- Task: seat pipes of 84 to 219 mm in a saw whose normal seat is made for larger ones. It replaces that seat on the frame's outer face, and takes the whole load at its end of the cut.
- Datum: the crown line of the largest pipe, at the mouth's centre. The mouth is 670 mm wide.
- Gripping pads press from below. Fully shut, they rise to 172 mm below the datum near the centre, and to 203 mm below it at 206 mm out.
- Frame interface: four M20 bolts at ±180 mm, 35 up, and ±280 mm, 20 down; two 18 mm screw heads at ±232 mm, 35 up.
- Above the rear seat, the saw's spindle housing, 230 mm in diameter, comes down at the mouth's centre to 65 mm above the datum at full feed.
- Stowage: two M12 bolts, 240 mm apart.
- Load: 70 kN upward.
- It is changed by hand on deck, in salt and grit.
- Eight a year.

The pads can't rise above 172 mm below the datum, so the pipe has to come down to them. With the vee's point at 100 mm below, the crown of an 84 mm pipe sits at 104 mm and its underside at 188 mm, within the pads' reach.

The flanks fall at 25 degrees all the way to the mouth's sides. At 206 mm out they are at 196 mm, so the shut pads pass 7 mm below. The point has a 20 mm radius, smaller than the smallest pipe's, so every pipe rests on the flanks.

Rusty pipe bears on a narrow line, hence 20 mm wear steel of 450 HB, laser-cut. Two windows take out about 6 kg and leave some 17 kg to lift. The strip under each window stays about 40 mm deep. The top is hollowed to 25 mm above the datum in the middle, which leaves 40 mm under the spindle housing.

Two 20 mm holes hang the plate on the screw heads while the bolts go in. Two 13.5 mm holes, level with each other, serve for stowage.

The part in build123d (millimetres):

```python
"""Packer."""

from math import acos, radians, sin, tan
from build123d import *

SIDES = (1, -1)  # right, left
CLEAR = {4: 4.5, 5: 5.5, 6: 6.6, 8: 9, 10: 11, 12: 13.5, 16: 17.5, 20: 22}
SADDLE_T, SADDLE_X = 20, 330
SADDLE_BOLTS = [(s * x, z) for s in SIDES for x, z in ((180, 35), (280, -20))]
SADDLE_SCREWS, PEG_HOLE = [(s * 232, 35) for s in SIDES], 20  # the plate hangs on these screws' heads while it is bolted on
PACKER_VEE, PACKER_APEX, PACKER_R = 25, -100, 20  # the flanks fall all the way to the legs
PACKER_TOP = [(SADDLE_X, 5, 40), (260, 72, 40), (150, 72, 40), (90, 25, 40)]
PACKER_WINDOW = [(90, -35, 20), (295, -62, 20), (295, -193, 20), (90, -97, 20)]
PACKER_HOLES = [(120, 5), (-120, 5)]


def mirrored(half):
    return half + [(-x, y, r) for x, y, r in reversed(half) if x]


def corner(before, point, after, radius):
    """Start, middle and end of the arc that rounds a corner."""
    u, v = (before - point).normalized(), (after - point).normalized()
    half = acos(u.dot(v)) / 2
    return point + u * radius / tan(half), point + (u + v).normalized() * (radius / sin(half) - radius), point + v * radius / tan(half)


def outline(corners):
    """A face through corners (x, y) or (x, y, radius)."""
    points = [Vector(c[0], c[1]) for c in corners]
    bends = [corner(points[k - 1], p, points[(k + 1) % len(points)], c[2]) if len(c) > 2 and c[2] else (p, None, p) for k, (p, c) in enumerate(zip(points, corners))]
    edges = []
    for k, (start, middle, end) in enumerate(bends):
        if (start - bends[k - 1][2]).length > 1e-6:
            edges.append(Edge.make_line(bends[k - 1][2], start))
        if middle is not None:
            edges.append(Edge.make_three_point_arc(start, middle, end))
    face = Face(Wire(edges))
    return face if face.normal_at().Z > 0 else -face


def flank_end(apex, angle):
    return SADDLE_X, apex - SADDLE_X * tan(radians(angle)), 10


seat = [(0, PACKER_APEX, PACKER_R)]

with BuildPart() as packer:
    with BuildSketch():
        add(outline(mirrored(seat + [flank_end(PACKER_APEX, PACKER_VEE)] + PACKER_TOP)))
        for s in SIDES:
            add(outline([(s * x, z, r) for x, z, r in PACKER_WINDOW]), mode=Mode.SUBTRACT)
    extrude(amount=SADDLE_T)
    for places, d in ((SADDLE_BOLTS, CLEAR[20]), (SADDLE_SCREWS, PEG_HOLE), (PACKER_HOLES, CLEAR[12])):
        with Locations(places):
            Hole(d / 2)

result = packer.part
```
